- Fixes an upright guide post, 30 mm in diameter, to a mower's cutting deck.
- Datum: the deck's upper face, on the post's axis.
- The post has an M16 thread in its lower end. Its screw comes from below, with the head in a 35 mm hole in the deck.
- The deck has two 14 mm holes for M8 bolts, 40 mm ahead of the axis and 40 mm behind. Post and foot must shift by 3 mm in any direction, to line up with a bushing above.
- Load: on a 45-degree bank the deck's weight and its slanting lift links push each post with up to 480 N along the direction of travel, or 320 N across it, up to 257 mm above the datum.
- Wet grass and vibration.
- Number needed: 800 a year.

At the deck the force makes 480 N × 257 mm = 123 N m along the travel, and 82 N m across it. A broad plate turns that into modest bolt forces, so I use a flat foot of 50 × 110 mm with the post in its middle.

Lengthwise, a bolt 95 mm from the far edge takes 123 / 0.095 = 1,300 N. It bends the plate beside the post by 52 N m. Across the 17.5 mm hole, 9.53 mm plate has 492 mm³ left, which gives 106 MPa in S235. Crosswise the half width is only 25 mm, and the two bolts share 3.3 kN.

The bolt holes here are a close 9 mm. The adjustment lies in the deck's wider holes: foot and post move as one until the bolts are tightened.

The laser cuts the outline with 6 mm corners, the bolt holes are drilled, and powder coat finishes it.

The part in build123d (millimetres):

```python
"""Post foot."""

import math
from build123d import *

Z = Vector(0, 0, 1)
PLATE10 = 9.53
CLEAR = {3: 3.4, 4: 4.5, 6: 6.6, 8: 9, 10: 11, 12: 13, 16: 17.5}  # clearance holes by thread
FOOT, FOOT_BOLTS = (50, 110), (-40, 40)


def outline(corners, plane=Plane.XY):
    """A polygon of (u, v) or (u, v, corner radius)."""
    with BuildSketch(plane) as sketch:
        Polygon(*[c[:2] for c in corners], align=None)
        for r in {c[2] for c in corners if len(c) > 2 and c[2]}:
            spots = [c[:2] for c in corners if c[2:] == (r,)]
            fillet([v for v in sketch.vertices() if any(math.dist((v.X, v.Y), spot) < 1e-4 for spot in spots)], r)
    return sketch.sketch


def holes(places, d):
    """Through holes along z."""
    with Locations(*[(*p, 0) for p in places]):
        Hole(d / 2, depth=1000)


def plate(corners, t, *drilled):
    """A flat piece from its outline; drilled: (places, diameter)."""
    with BuildPart() as part:
        extrude(outline(corners), t, dir=Z)
        for places, d in drilled:
            holes(places, d)
    return part.part


def oblong(w, h, r=0):
    return [(-w / 2, -h / 2, r), (w / 2, -h / 2, r), (w / 2, h / 2, r), (-w / 2, h / 2, r)]


result = plate(oblong(*FOOT, 6), PLATE10, ([(0, d) for d in FOOT_BOLTS], CLEAR[8]), ([(0, 0)], CLEAR[16]))
```
